Inside a drone's folding arm, live leads pass a metal pivot post. This part keeps them apart, guides the post, and stops the arm's root socket from turning or sliding on its tube. Heights are from the tube's axis.

- The tube is 25 mm outside and 23 mm inside, with 9 mm holes through both walls on the pivot's axis.
- The socket round it has a 9.3 mm hole below, ending in a face at -15.8 mm.
- The plate under the arm lies at -17.5 mm and must not be touched.
- The post is 6 mm across, with a tapered foot. It is lowered from above after this part is in, and widens to 11.95 mm from +13.1 mm upward.
- Two 3.4 mm power leads and a signal lead pass inside the tube, beside this part.
- The arm turns on the post by hand, up to 67.5°, outdoors.
- Yearly need: 2,400.

Acetal insulates, slides well on a metal post and turns cleanly from rod in one set-up. The body is 9.06 mm across, a light press in the tube's two holes, and has 0.24 mm of play in the socket's hole, so it keys the two together should their bond fail. It leaves 7 mm of the tube's bore free on each side for the leads.

The bore of 6.2 mm gives the post 0.2 mm of play and leaves a wall of 1.4 mm. A flange 12 mm across and 1.2 mm thick stops the sleeve against the socket's face when it is pressed in from below; its underside stays 0.5 mm off the plate. The upper end stands at +12.8 mm, just proud of the tube and 0.3 mm short of the post's wide part. A 0.3 mm chamfer outside leads the sleeve into the tube, and a 0.5 mm countersink leads the post into the bore.

The model, in CadQuery:

```python
"""Pivot sleeve. z = 0 is the tube's axis. It is pressed in from below, until its flange meets the socket's boss."""

import cadquery as cq

TUBE_D = 25
PLATE_GAP = 35
SOCKET_ARCH = (-7, 20, 0.5)  # from, to, height: the socket stands on its two ends
GUARD_D = 9
GUARD_GRIP = 0.06
GUARD_BORE = 6.2
GUARD_FLANGE_D = 12
GUARD_FLANGE_T = 1.2
GUARD_LEAD = (0.3, 0.5)
GUARD_FOOT, GUARD_TOP = SOCKET_ARCH[2] - PLATE_GAP / 2, TUBE_D / 2 + 0.3

flange = (
    cq.Workplane("XY", origin=(0, 0, GUARD_FOOT))
    .circle(GUARD_FLANGE_D / 2)
    .extrude(GUARD_FLANGE_T)
)
guard = (
    cq.Workplane("XY", origin=(0, 0, GUARD_FOOT))
    .circle((GUARD_D + GUARD_GRIP) / 2)
    .extrude(GUARD_TOP - GUARD_FOOT)
    .union(flange)
    .faces(">Z")
    .edges()
    .chamfer(GUARD_LEAD[0])
    .faces(">Z")
    .workplane(centerOption="CenterOfBoundBox")
    .cskHole(GUARD_BORE, GUARD_BORE + 2 * GUARD_LEAD[1], 90)
)

result = guard
```
